A robot holds this gripper by a neck plate beyond the far end of its box. The part wanted here ties the top of the neck to the box and must leave most of the box's top open for service.

Requirements, from the middle of the box at rim height (x toward the robot, y to the left):

- End walls, 12 mm thick, mid-planes at x ±244: M8 threads at y 0, ±25, ±50; a 6 mm dowel in each at y −12.5, standing 8 mm proud.
- Cross rib: M8 threads at x 40 and 70, y ±40.
- Neck plate's inner face at x 385: M8 screws at y ±15, ±45, 10 mm above the rim.
- Pull from the neck: 3.8 kN.
- A moving driver plate at x 261 to 290 rises 6 mm above the rim. Its near face comes to y 60.5, and screw heads and tubes stand inward of it, the tubes as far as about y 33 and x 327.
- Two needed a year.

A strip 635 × 120 × 20 mm carries the pull and leaves the box open on both sides. It is milled from 6061-T6 plate. The 20 mm thickness gives the neck's M8 threads 6 mm of metal above and below in the end edge.

The moving driver needs room, so the left edge is cut back 30 mm from x 255 to 345. There the section is 90 × 20 mm. The pull gives 2 MPa, and its 15 mm offset adds about 2 MPa of bending.

Four screws hold the rib. With 10 kN of preload and a friction of 0.15 they pass on 6 kN, more than the whole pull.

The near wall's screws stand only 6 mm from the plate's end, less than the 7.5 mm radius of their counterbores. Those pockets therefore run out through the end. One dowel gets a hole, the other a lengthwise slot.

CAD program (build123d, mm):

```python
"""Top plate."""

import math
from build123d import *

PITCH = {3: 0.5, 4: 0.7, 5: 0.8, 6: 1.0, 8: 1.25}
CORE = {3: 2.5, 4: 3.3, 5: 4.2, 6: 5.0, 8: 6.8}
CLEAR = {3: 3.4, 4: 4.5, 5: 5.5, 6: 6.6, 8: 9, 10: 11}
SINK = {3: 6.5, 5: 10, 8: 15, 10: 18}  # counterbores
EDGE = 0.8  # chamfer round every plate
LEAD_IN = 0.4  # chamfer of reamed holes
REAM_STOCK, PIN_ROOM = 0.2, 1
DOWEL = 6
SLIP = 0.02
SLOT_RUN, PIN_DEEP = 1.5, 9  # of the two dowels, one in each end wall, the second stands in a slot, which takes up the error of their pitch
WALL = 12
BOX_Y = 250
WALL_Y = BOX_Y - WALL / 2
LONG_TAP = 19
SPINE_T, SPINE_W, SPINE_SINK = 20, 120, 9
SPINE_SCREWS = [-50, -25, 0, 25, 50]
SPINE_DOWEL_X = 12.5
RIB_Y = 55
RIB_TOP_SCREWS = [(x, y) for x in (-40, 40) for y in (-15, 15)]
NECK_Y = 385
NECK_SCREWS = [-45, -15, 15, 45]  # into the end of the top plate
RELIEF_Y, RELIEF = 300, (90, 30)  # in the top plate's left edge: room for the moving driver, its screw heads and the tubes
ARCH_R = 10
DOWN = (Align.CENTER, Align.CENTER, Align.MAX)


def frame(origin, z=(0, 0, 1), x=None):
    """A place by its origin and its axes."""
    return Plane(origin=origin, z_dir=z, x_dir=x or ((0, 0, 1) if abs(z[0]) > 0.9 else (1, 0, 0))).location


SPINE_POCKETS = [(-WALL_Y, y) for y in SPINE_SCREWS]
SPINE_SINKS = [(WALL_Y, y) for y in SPINE_SCREWS] + [(RIB_Y + y, x) for x, y in RIB_TOP_SCREWS]
SPINE_PINS = [(s * WALL_Y, -SPINE_DOWEL_X) for s in (1, -1)]
SPINE_END_TAPS = [((NECK_Y, y, SPINE_T / 2), (1, 0, 0)) for y in NECK_SCREWS]


def on_top(points, z):
    return [((x, y, z), (0, 0, 1)) for x, y in points]


def underneath(points):
    return [((x, y, 0), (0, 0, -1)) for x, y in points]


def bore(mouths, d, depth):
    with Locations(*[frame(*m) for m in mouths]):
        Cylinder(d / 2, depth, align=DOWN, mode=Mode.SUBTRACT)


def through(points, d):
    with Locations(*points):
        Hole(d / 2)


def drill_depth(size, thread):
    return thread + 3 * PITCH[size]


def tapped(mouths, size, thread):
    bore(mouths, size, thread)
    bore(mouths, CORE[size], drill_depth(size, thread))


def lead_in(mouths, d):
    with Locations(*[frame(*m) for m in mouths]):
        Cone(d / 2, d / 2 + LEAD_IN, LEAD_IN, align=DOWN, mode=Mode.SUBTRACT)


def blind_reamed(mouths, d, depth):
    bore(mouths, d, depth + PIN_ROOM)
    bore(mouths, round(d - REAM_STOCK, 1), depth + PIN_ROOM + 0.5)
    lead_in(mouths, d)


def dowel_slot(mouth, d, depth, along=(1, 0, 0)):
    """A slot as wide as a reamed hole, which runs toward the other dowel."""
    face = Plane(frame(*mouth, along))
    with BuildSketch(face) as slot:
        SlotCenterToCenter(SLOT_RUN, d)
    extrude(slot.sketch, amount=-depth, mode=Mode.SUBTRACT)
    with BuildSketch(face) as lip:
        SlotCenterToCenter(SLOT_RUN, d + 2 * LEAD_IN)
    extrude(lip.sketch, amount=-LEAD_IN, taper=45, mode=Mode.SUBTRACT)


def open_pockets(points, thickness, depth):
    """M8 counterbores that run out through the nearer end of the plate."""
    with BuildSketch(Plane.XY.offset(thickness)) as pockets:
        with Locations(*[(x + math.copysign(WALL / 2, x), y) for x, y in points]):
            SlotCenterToCenter(WALL, SINK[8])
    extrude(pockets.sketch, amount=-depth, mode=Mode.SUBTRACT)
    through(points, CLEAR[8])


def break_edges(part):
    faces = part.faces().sort_by(Axis.Z)
    chamfer(faces[0].edges() + faces[-1].edges(), EDGE)


with BuildPart() as plate:
    with BuildSketch():
        with Locations((-BOX_Y, 0)):
            Rectangle(BOX_Y + NECK_Y, SPINE_W, align=(Align.MIN, Align.CENTER))
        with Locations((RELIEF_Y, SPINE_W / 2)):
            RectangleRounded(RELIEF[0], 2 * RELIEF[1], ARCH_R, mode=Mode.SUBTRACT)
    extrude(amount=SPINE_T)
    break_edges(plate)
    open_pockets(SPINE_POCKETS, SPINE_T, SPINE_SINK)
    through(SPINE_SINKS, CLEAR[8])
    bore(on_top(SPINE_SINKS, SPINE_T), SINK[8], SPINE_SINK)
    blind_reamed(underneath(SPINE_PINS[:1]), DOWEL + SLIP, PIN_DEEP)
    dowel_slot(underneath(SPINE_PINS)[1], DOWEL + SLIP, PIN_DEEP)
    tapped(SPINE_END_TAPS, 8, LONG_TAP)

result = plate.part
```
